Three of these hold each gearmotor of a two-motor robot at a fixed distance from its bearing block, and keep the motor's shaft in line with the wheel bearing. From the block's inner face, the motor's lug lies 25.4 mm away. The block has a 9.5 mm seat, 5 mm deep, and the lug a 7.5 mm seat, 1.8 mm deep. An M5 screw runs from the block through the spacer into the lug. With the motor stalled under full wheel load, each spacer takes up to 170 N sideways at the lug. Yearly need: 600.

Plain tubes on screws would let the motor shift by the screws' clearance, so the spacer itself does the locating. It is turned in one piece from 6061 aluminium, which keeps both ends on one axis.

The 9.54 mm body is pressed into the block's 9.5 mm seat. At the other end a 7.4 mm spigot, 1.5 mm long, enters the lug with 0.1 mm play. It stops 0.3 mm short of the seat's floor, so the shoulder sets the 25.4 mm distance. Overall length is 31.9 mm.

A 5.5 mm bore clears the M5 screw and leaves 0.95 mm of wall at the spigot. If the body had to carry the side load alone, bending would be 170 × 25.4/76 = 57 MPa, low for this alloy. Edges are broken by 0.3 mm to start the press fit.

The part in CadQuery (millimetres):

```python
"""Motor spacer."""

import cadquery as cq

CLEAR_M5 = 5.5
EDGE = 0.3
SPACER_D, SPACER_L = 9.54, 25.4
SPACER_SEAT_L = 5
SPIGOT_D = 7.4
SPIGOT_L = 1.5


def spacer_profile():
    """Radius and z of the motor spacer, from the spigot's end to the shoulder's rim."""
    spigot, r = SPIGOT_D / 2, SPACER_D / 2
    return [(spigot - EDGE, 0), (spigot, EDGE), (spigot, SPIGOT_L), (r, SPIGOT_L)]


r, length = SPACER_D / 2, SPIGOT_L + SPACER_L + SPACER_SEAT_L
spacer = (
    cq.Workplane("XZ")
    .polyline([(0, 0), *spacer_profile(), (r, length - EDGE), (r - EDGE, length), (0, length)])
    .close()
    .revolve(360, (0, 0), (0, 1))
    .faces(">Z")
    .workplane()
    .hole(CLEAR_M5)
)

result = spacer
```
